A small camera, 8 g and 19 mm wide, must stay at whatever tilt a pilot sets by hand, in spite of vibration and crashes at -10 to 40 °C. This piece sits between the camera's side (z = 0) and a metal cheek whose inner face is at z = 2.2 mm and whose wall ends at z = 5.2 mm; the cheek has a triangular hole round the tilt axis, 4.2 mm to its flats and 5.8 mm to its rounded tips, and an M2 screw on that axis pulls a 5 mm spring washer toward the camera. One goes on each side, so 8,000 are used a year.

The tilt is held by friction, so the piece should be soft and grip well, and must not turn with the camera. TPU does this and stays elastic in the cold. At 8,000 a year it is moulded.

A 3 mm thick triangular key fills the cheek's hole and stops rotation. Toward the camera a 2.2 mm thick lip, 1.1 mm larger all round, fills the gap and cannot pull through the hole.

The total of 5.2 mm brings the outer end level with the cheek's wall. The 5 mm washer fits within the key's flats, so it squeezes the cushion and not the metal. A 2.3 mm hole passes the screw. The triangle is symmetrical, so one moulding serves both sides when turned over.

The part in CadQuery (millimetres):

```python
"""Camera cushion. z = 0 bears on the camera."""

import math
import cadquery as cq

M2_CLEAR = 2.3
CHEEK_IN = 11.7
CHEEK_T = 5.5
CHEEK_POCKET = 2.5
CUSHION_R, CUSHION_CORNER, CUSHION_TURN, CUSHION_LIP = 8.4, 2.6, 55, 1.1
CAMERA_W = 19


def cushion_outline(by=0):
    """The rounded triangle that keys a cushion in its cheek, about the pivot."""
    r = CUSHION_R + 2 * by
    angles = [math.radians(CUSHION_TURN + 120 * k) for k in range(3)]
    corners = [(r * math.cos(a), r * math.sin(a)) for a in angles]
    return cq.Sketch().polygon(corners + corners[:1]).vertices().fillet(CUSHION_CORNER + by)


lip_t = CHEEK_IN - CAMERA_W / 2
lip = cq.Workplane("XY").placeSketch(cushion_outline(CUSHION_LIP)).extrude(lip_t)
key = (
    cq.Workplane("XY", origin=(0, 0, lip_t))
    .placeSketch(cushion_outline())
    .extrude(CHEEK_T - CHEEK_POCKET)
)
cushion = lip.union(key).faces(">Z").workplane(origin=(0, 0, 0)).hole(M2_CLEAR)

result = cushion
```
